- Passes a lock nut's clamping force to the inner ring of a ball bearing, at the pivot of a drone's camera cradle. It turns with the pivot.
- Datum: the bearing's outer face. The bearing is 8 × 16 × 5 mm.
- The fixed arm that holds the bearing has a lip over its outer ring, 1 mm thick, with a 13.5 mm opening. Nothing that turns may touch the lip or the outer ring.
- The pivot's plain shank, 7.97 mm thick, ends 8 mm from the datum. An M6 thread goes on to 20 mm, for a lock nut 8 mm high.
- Grit may blow against the opening.
- Needed: 100 a year.

The force must reach the inner ring alone, so the collar begins with a nose 10 mm across. It passes through the 13.5 mm opening with 1.75 mm to spare all round.

The nose is 2.5 mm long. The body behind it then runs 1.5 mm off the arm, and at 22 mm across it shades the opening from grit.

Length follows from the pivot. Below 8 mm, the nut would stop on the shank's shoulder; above 12 mm, the thread would no longer fill the nut. I take 11 mm.

The bore is 8 mm, for an easy slide on the shank. I turn and ream the collar from stainless 303, which stands up to the nut's pressure and needs no coating. Small chamfers on the body break its edges.

CAD program (FreeCAD, mm):

```python
"""Tilt collar. Its nose bears on the bearing's inner ring only."""

import FreeCAD as App
import Part
from FreeCAD import Vector

AXIS_BEARING = (8, 16, 5)  # 688
JOURNAL_D = AXIS_BEARING[0]
SHOULDER_D = 10
BOSS_D = 22
COLLAR_NOSE = 2.5
COLLAR_L = 11


def half_section(points):
    """The section of a round piece, from (radius, height) corners."""
    corners = [Vector(r, 0, z) for r, z in points]
    return Part.Face(Part.makePolygon(corners + corners[:1]))


COLLAR_OUTSIDE = [(SHOULDER_D / 2, 0), (SHOULDER_D / 2, COLLAR_NOSE), (BOSS_D / 2 - 0.5, COLLAR_NOSE), (BOSS_D / 2, COLLAR_NOSE + 0.5), (BOSS_D / 2, COLLAR_L - 0.5), (BOSS_D / 2 - 0.5, COLLAR_L)]

collar = half_section(COLLAR_OUTSIDE + [(JOURNAL_D / 2, COLLAR_L), (JOURNAL_D / 2, 0)]).revolve(Vector(0, 0, 0), Vector(0, 0, 1), 360)

result = collar
Part.show(result)
```
